Our six-cylinder gas engine has two exhaust valves in each cylinder. Heights are from the head's fire face, up the valve's axis.

- **Seat:** a hard insert with a 45° cone, from 44.4 diameter at 1.8 up to a throat of 36 at 6. The closed valve's face lies level with the fire face.
- **Guide:** cast iron, 9.5 bore, from 74 to 136.
- **Spring:** its retainer grips the stem by a collet, whose inner bead is 3 wide, 0.5 high and centred at 175.
- **Tip:** a bridge pushes on it at 185, with a socket of 9.7 that hangs down 4.

The valve opens 12.7 mm, 900 times a minute, against up to 650 N of spring. Firing pressure is 7.5 MPa. Dry gas burnt with no spare air keeps the head at an estimated 750 °C, and the stem perhaps 300 K hotter than its guide. We need 1800 a year.

Heat decides the material. Hardened steel would soften at 750 °C, while nickel alloy 625 keeps its strength and resists the gas, though it stays soft. It is dear, and turning a 44 mm head and a 9.4 mm stem from one bar would cut away nine tenths of it. So the valve is forged, then turned and ground.

- **Head:** 44 across, with a rim of 2 mm so that the edge doesn't burn away. The 45° face runs in to 36, the insert's throat.
- **Neck:** a radius of 10 leads into the stem, for the gas and for strength where firing pressure bends the head.
- **Stem:** 9.41, which is 0.09 less than the guide. At 300 K above it the stem grows by 9.4 × 300 × 0.000014 = 0.04, so it still slides.
- **Groove:** 3 wide and 0.6 deep at 175, for the collet. The spring loads the 8.2 mm core there with 650 / 53 = 12 MPa.
- **Tip:** at 185, with a small chamfer that leads it into the bridge.

Bare alloy 625, at about 200 HB, would be too soft in two places: the 45° face, which beats on the hard insert 900 times a minute in dry gas, and the tip under the bridge. Both would wear, and a worn face leaks and burns. So both get a welded layer of Stellite 6, at about 40 HRC nearly twice as hard. It is 1 mm thick on the face, which leaves 0.6 mm of the rim beneath it, and 2 mm at the tip. The forging is cut back for it, and the layer is ground to the sizes above.

The part in build123d (millimetres):

```python
"""Exhaust valve. Its 45 degree face and its tip are of Stellite 6, welded on 1 and 2 thick and ground to these sizes."""

from build123d import *

X, Y, Z = (1, 0, 0), (0, 1, 0), (0, 0, 1)
ADD = Mode.ADD
O = (0, 0)
VALVE_D = 44
STEM_D = 9.5
VALVE_L = 185
EXHAUST_STEM_PLAY = 0.09
KEEPER_Z = 175


def point(axis, at, centre):
    u, v = centre
    return (at, u, v) if axis[0] else (u, at, v) if axis[1] else (u, v, at)


def outline(corners):
    """A sketch through corners (u, v) or (u, v, radius)."""
    face = Face(Wire.make_polygon([c[:2] for c in corners]))
    for u, v, radius in (c for c in corners if len(c) > 2 and c[2]):
        face = face.fillet_2d(radius, [face.vertices().sort_by_distance((u, v, 0))[0]])
    return face if face.normal_at().Z > 0 else -face


def turn(axis, profile, *centres, mode=ADD, arc=360):
    """Revolves a profile of (radius, place along the axis[, corner radius]) about each centre."""
    out = Vector(Y if axis == X else X)
    with BuildPart(mode=Mode.PRIVATE) as turned:
        revolve(Plane((0, 0, 0), x_dir=out, z_dir=out.cross(Vector(axis))) * (outline(profile) if isinstance(profile, list) else profile), Axis((0, 0, 0), axis), arc)
    with Locations([point(axis, 0, centre) for centre in centres or [O]]):
        add(turned.part, mode=mode)


play = EXHAUST_STEM_PLAY

r, stem = VALVE_D / 2, (STEM_D - play) / 2
keeper = [(stem, KEEPER_Z - 1.5), (stem - 0.6, KEEPER_Z - 1.5), (stem - 0.6, KEEPER_Z + 1.5), (stem, KEEPER_Z + 1.5)]
with BuildPart() as p:
    turn(Z, [O, (r, 0), (r, 2), (r - 4, 6), (stem, 10, 10), *keeper, (stem, VALVE_L - 0.6), (stem - 0.6, VALVE_L), (0, VALVE_L)])

result = p.part
```
